- Separates a fume hood's loft, with lamp, fan and wiring, from the well into which the window rises.
- Datum, in mm: x from centre, y back from the hood's front, z up from the ceiling board.
- Posts: side faces at x ±500, ending at y 100; 4.2 screws at y 89, z 85/205.
- Ceiling: screws from below, y 82, x 0/±420. Its front edge hangs here: 70 N.
- Roof: underside z 295, one screw at x 0, y 87.
- Window: its back passes at y 53.
- Pulleys beside the posts: axles y 69, z 266.7; rims 54 across, hubs 21.
- Two 2 mm ropes cross at x ±492, z 291.3.
- Service hatch on the front: 844 x 244, centred at z 147.5; screws x 0/±411, z 36.5/258.5. Hands must reach lamp and terminals through it.
- Exposed to fumes.
- 600 yearly.

The wall must keep fumes off the wiring, yet let two ropes and a fitter's hands through. A tray of 1.2 mm DC01 does it, laser cut, folded and powder coated. It fills the full height of 295 mm, with all four edges turned forward, where the screws can be reached. It is 999 mm wide, not the full 1000 between the posts: there, four coats of some 0.08 mm, two on the tray and two on the posts, would make it 0.3 mm too wide to slide in. At 999 mm it has 0.7 mm to spare, and the side screws draw posts and flanges together.

- **Side flanges:** 18 mm deep. They end at y 82, 2.5 mm behind the pulley hubs.
- **Bottom flange:** 28 mm, with its front edge 19 mm behind the window.
- **Top flange:** 22 mm, cut short at both ends where the ropes cross.
- **Rope notches:** 12 mm wide and 7 deep, leaving about 2 mm outside and below each rope. A rope that touched the edge would saw at the coating.
- **Hatch opening:** 800 x 200 mm, so the hatch laps it by 22 mm all round.

The strip under the opening is 47.5 mm high. If it alone carried the ceiling's edge at mid-span, it would see 70 x 1000/4/(1.2 x 47.5²/6) = 39 MPa.

CAD program (OpenSCAD, mm):

```openscad
// Bulkhead. The origin is the middle of its rear face, at the brief's x 0, y 100, z 147.5; here y points up and z forward.
// CEILING, H and the screws' heights count from the floor, 1505 below the brief's z 0.

$fn = 96;

W = 1200;
H = 1800;
T = 1.2;  // all steel panels; every bend has an inside radius of one thickness
SIDES = [-1, 1];
PILOT = 3.2;  // for the 4.2 tapping screws
CLEAR = 4.5;
POST = 100;
OPEN = W / 2 - POST;
LINER = 5;
CEILING = 1500;
HATCH_L = 800;
HATCH_H = 200;
LAP = 22;
ROPE_X = 493;

MIDDLE = (CEILING + LINER + H) / 2;  // height of the bulkhead's centre above the floor

// Points on a quarter bend, from its foot to its upright
function bend(r, t) = [for (i = [0 : $fn / 4]) let (a = -90 + 360 * i / $fn) [r * cos(a), 2 * t + r * sin(a)]];

// An edge folded up, where the flat sheet ends at distance x from the centre
module fold(a, x, length, height, t = T) {
    inside = bend(t, t);
    rotate([0, 0, a])
        translate([x, 0, 0])
            rotate([90, 0, 0])
                linear_extrude(height = length, center = true)
                    polygon(concat(
                        [[-1.5 * t, 0]],
                        bend(2 * t, t),
                        [[2 * t, height], [t, height]],
                        [for (i = [len(inside) - 1 : -1 : 0]) inside[i]],
                        [[-1.5 * t, t]]
                    ));
}

// A sheet on z = 0, to outside sizes, whose edges are folded up to these heights.
// The north edge has north_trim left off at both ends.
module pan(length, width, east, west, north, south, north_trim = 0, t = T) {
    x = length / 2 - 2 * t;
    y = width / 2 - 2 * t;
    translate([-x, -y, 0])
        cube([2 * x, 2 * y, t]);
    fold(0, x, 2 * y, east, t);
    fold(90, y, 2 * (x - north_trim), north, t);
    fold(180, x, 2 * y, west, t);
    fold(270, y, 2 * x, south, t);
}

// Cutter for a hole along z, to depth on both sides
module drill(d, depth = 10) {
    cylinder(d = d, h = 2 * depth, center = true);
}

// The same for rectangular cut-outs
module pierce(length, width, depth = 5) {
    cube([length, width, 2 * depth], center = true);
}

// shuts the fan, lamp and wiring off from the sash's well, which is open to the chamber
module bulkhead() {
    difference() {
        // 1 mm narrower than the gap between the posts, to leave room for paint
        pan(2 * OPEN - 1, H - CEILING - LINER, east = 18, west = 18, north = 22, south = 28, north_trim = 12);

        // hatch
        translate([0, 0, T])
            pierce(HATCH_L, HATCH_H);

        // the ropes pass here
        for (s = SIDES)
            translate([s * (ROPE_X - 4), H - MIDDLE, 0])
                pierce(12, 14);

        // edge screws
        for (x = [-420, 0, 420])
            translate([x, CEILING - MIDDLE, 18])
                rotate([90, 0, 0])
                    drill(PILOT);

        // hatch screws
        for (s = SIDES, k = [-1, 0, 1])
            translate([k * (HATCH_L + LAP) / 2, s * (HATCH_H + LAP) / 2, 2 * T])
                drill(PILOT);

        // ridge screw
        translate([0, H + T - MIDDLE, 13])
            rotate([90, 0, 0])
                drill(PILOT);

        // bulkhead screws
        for (s = SIDES, z = [1590, 1710])
            translate([s * (OPEN - T), z - MIDDLE, 11])
                rotate([0, 90, 0])
                    drill(CLEAR);
    }
}

bulkhead();
```
